Five cables and a hose run up the middle of a hollow reducer whose bore spins at 2000 rpm. They need a shield that turns slowly with the reducer's output.

- The datum is the top face of the output's foot; depths count downward.
- The foot has a central hole of 16.03 mm, open from 0 to 6 mm deep, where the shield is held.
- The spinning bore is 19 mm across and reaches from 7 to 75.5 mm deep.
- Six screw heads spin with it round its lower end, outside a circle of 20 mm, and reach 78.5 mm deep.
- A rubber grommet begins at 81.5 mm.
- The bundle is 10 mm across. Each end of the shield must also take a plastic bush with a 0.6 mm wall and 1 mm standing out.
- The load is only the bundle rubbing inside.

Yearly need: 150, for a clean room.

A plain tube does all of this: 16 mm outside, 1 mm wall, sawn to 79 mm. Stock 6063 tube needs no other shaping if its outside measures 15.95 to 16.00 mm. Drawn tube can be 0.1 mm over or under, so each bar is measured before it is sawn. If it is over, the top 6 mm of each piece is turned to 16 mm; if it is under 15.95 mm, it would lean too far in the foot's hole and is not used.

The outside fits the foot's hole with 0.03 to 0.08 mm for adhesive over 6 mm of length. Inside the spinning bore it leaves (19 − 16) / 2 = 1.5 mm of air if it stands straight. With 0.08 mm of play it can lean by 0.08 / 6 × (75.5 − 3) = 1.0 mm at the bore's lower end, which leaves 0.5 mm; a tube of 15.90 mm could touch. The 14 mm bore leaves 12.8 mm inside the bushes, for a bundle of 10 mm.

The length follows from both ends. The top is flush with the foot, and the bottom passes the end of the spinning bore by 3.5 mm and the screw heads by 0.5 mm, or 1.5 mm with the bush, so no line can reach the moving edge. With its bush standing out 1 mm, the tube still stops 1.5 mm above the grommet.

The part in build123d (millimetres):

```python
"""Theta guard. z = 0 is its lower end, 79 mm below the foot's top face; z points up."""

from build123d import *

DECK_Z = 74
DECK_T = 30
DECK_TOP = DECK_Z + DECK_T
THETA_UNIT = dict(size=17, od=84, pcd=74, n=12, body=64, depth=28.5, out_z=20, length=56.5, bore=19, shaft=24, out_d=54, out_pcd=40, in_d=32, in_pcd=25.5)
FOOT_Z = DECK_TOP + THETA_UNIT["out_z"]
FOOT_T = 8
THETA_GUARD = (16, 53, FOOT_Z + FOOT_T)
GUARD_WALL = 1
UP, DOWN = (Align.CENTER, Align.CENTER, Align.MIN), (Align.CENTER, Align.CENTER, Align.MAX)


def above(points, z):
    """Places on a face that looks up."""
    return [Location((x, y, z)) for x, y in points]


def bore(diameter, depth):
    Cylinder(diameter / 2, depth, align=DOWN, mode=Mode.SUBTRACT)


def drilled(places, diameter, depth):
    with Locations(*places):
        bore(diameter, depth)


def clamp_ring(outside, inside, thickness):
    Cylinder(outside / 2, thickness, align=UP)
    drilled(above([(0, 0)], thickness), inside, thickness)


def guard(diameter, z0, z1):
    """Keeps the cables off a reducer's spinning bore."""
    clamp_ring(diameter, diameter - 2 * GUARD_WALL, z1 - z0)


with BuildPart() as tube:
    guard(*THETA_GUARD)

result = tube.part
```
